A palletizing robot stands on a welded steel box, bolted to the floor. This wall closes two opposite sides of the box.

- It stands between a foot plate and a top plate, each 1,040 mm square, with 575.95 mm between them.
- The outer faces of all four walls lie 10 mm inside the plates' edges, which leaves a ledge for the welds.
- It is welded to both plates and to the two adjoining walls, which have the same thickness. Access to the floor anchors is through those walls.
- Load on the whole box: 22 kN down and 30 kNm of overturning, with an allowance for hard stops.
- Indoor use, painted after welding.
- 1,000 a year. Welding time is scarce.

The box is 1,020 mm across its outer faces. I let each wall run flush with the outside at one corner and butt against its neighbour's inner face at the other. All four walls then share one width, 1,020 - 7.94 = 1,012.06 mm, and each corner is a plain fillet weld with no mitre.

If two opposite walls take all the overturning, each carries 30 / 1.012 = 30 kN. With a quarter of the weight, that is 35 kN over 1,012 x 7.94 mm, or 4.4 MPa. Strength is no issue, but buckling of so wide a panel could be. At 7.94 mm it buckles near 63 MPa, fourteen times the load. At 4 mm the stress would be 8.7 MPa against 16, which is too close for a panel that welding has distorted.

S235 plate welds easily and is laser-cut to a plain rectangle. Access is elsewhere, so this wall has no openings.

The part in CadQuery (millimetres):

```python
"""Riser wall."""

import cadquery as cq

RISER_H = 620
BASE = 1040
RISER_TOP_T = 25
RISER_FOOT_T = 19.05
RISER_WALL_T = 7.94
RISER_INSET = 10
RISER_WALL_W, RISER_WALL_H = BASE - 2 * RISER_INSET - RISER_WALL_T, RISER_H - RISER_TOP_T - RISER_FOOT_T


def make_riser_wall():
    return cq.Workplane("XY").box(
        RISER_WALL_W, RISER_WALL_H, RISER_WALL_T, centered=(True, False, False)
    )


result = make_riser_wall()
```
